The load-bearing floor over one end of a 10 t cart's deck. Sizes in mm from the deck's middle, y lengthwise.
- It covers the full width of 2,000 and ends flush with the end beam at y = 2,000.
- The next plate ends at y = 965.1. Both lie on a cross member's flange from y = 930 to 1,000, and are butt welded there.
- Below: ribs at a pitch of 150, and over each wheel a gap of 148 between two beams.
- Above: a thin grip skin, welded on.
- Two lifting bosses, 50.8 square with R3 corners, come up through it at x = ±886.2, y = 1,575.4. In a lift each is pulled toward the deck's middle, with 13 kN of that lengthwise.
- One foot of the load, 24.5 kN on 100 x 100, may stand anywhere.
- 200 a year are needed.

One plate spans the whole width, so no seam lies over a wheel. It is 2,000 x 1,030.9 x 7.94 mm, laser cut. It stops 4 mm short of its neighbour, and the open root lets the butt weld go right through, with the cross member's flange as backing.

The foot over the 148 mm gap is the hard case. I estimate about 300 MPa there, to be confirmed by test. That rules out S235 and leaves S355 a modest margin.

Each boss gets a 53.8 mm window, so the plate drops over both with 1.5 mm to spare on either side. Lengthwise the window is shifted outward by 1.5 mm: its inner edge touches the boss and the whole 3 mm gap lies on the outer side. In a lift the boss then bears on steel instead of pulling on its weld alone. 13 kN on 44.8 x 7.94 mm is 37 MPa.

The model, in CadQuery:

```python
"""End deck plate. Drawn about its own middle, which lies at y = 1,484.5 from the deck's middle; its underside lies on z = 0."""

import cadquery as cq

SIDES = (-1, 1)
LENGTH = 4000
WIDTH = 2000
DECK_T = 7.94
ROOT_GAP = 4
PANEL_L = 850
HATCH_ROW_L = 725
CHANNEL_LEG = 69.85
CHANNEL_T = 7.94
BOX_BEAM_W = 101.6
MAIN_BEAM_X = 810
AXLE_Y, WHEEL_BAY = 1300, 600
RIB_T = 6.35
BAY_Y, BATTERY_BAY = -LENGTH / 2 + 2 * PANEL_L + HATCH_ROW_L / 2, 670
CROSS_MEMBERS = [(-AXLE_Y - WHEEL_BAY / 2, -1), (-AXLE_Y + WHEEL_BAY / 2, 1), (BAY_Y - BATTERY_BAY / 2, -1),
                 (BAY_Y + BATTERY_BAY / 2, 1), (AXLE_Y - WHEEL_BAY / 2, -1), (AXLE_Y + WHEEL_BAY / 2, 1)]
CROSS_Y = [y for y, way in CROSS_MEMBERS]
DECK_SEAM_Y = CROSS_Y[4] - CHANNEL_LEG / 2
LIFT_BOSS = 50.8
LIFT_BOSS_R = 3
LIFT_X, LIFT_Y = MAIN_BEAM_X + (BOX_BEAM_W + LIFT_BOSS) / 2, CROSS_Y[5] + (CHANNEL_T - RIB_T - LIFT_BOSS) / 2  # the middle of a boss, from the deck's middle
PLATE_WINDOW = LIFT_BOSS + 3
ON_BASE = (True, True, False)

END_SPAN = (DECK_SEAM_Y + ROOT_GAP, LENGTH / 2)


def deck_plate(start, end):
    return cq.Workplane("XY").box(WIDTH, end - start, DECK_T, centered=ON_BASE)


windows = (
    cq.Workplane("XY")
    .pushPoints([(s * LIFT_X, LIFT_Y + (PLATE_WINDOW - LIFT_BOSS) / 2 - sum(END_SPAN) / 2) for s in SIDES])
    .rect(PLATE_WINDOW, PLATE_WINDOW)
    .extrude(DECK_T)
    .edges("|Z")
    .fillet(LIFT_BOSS_R)
)

result = deck_plate(*END_SPAN).cut(windows)
```
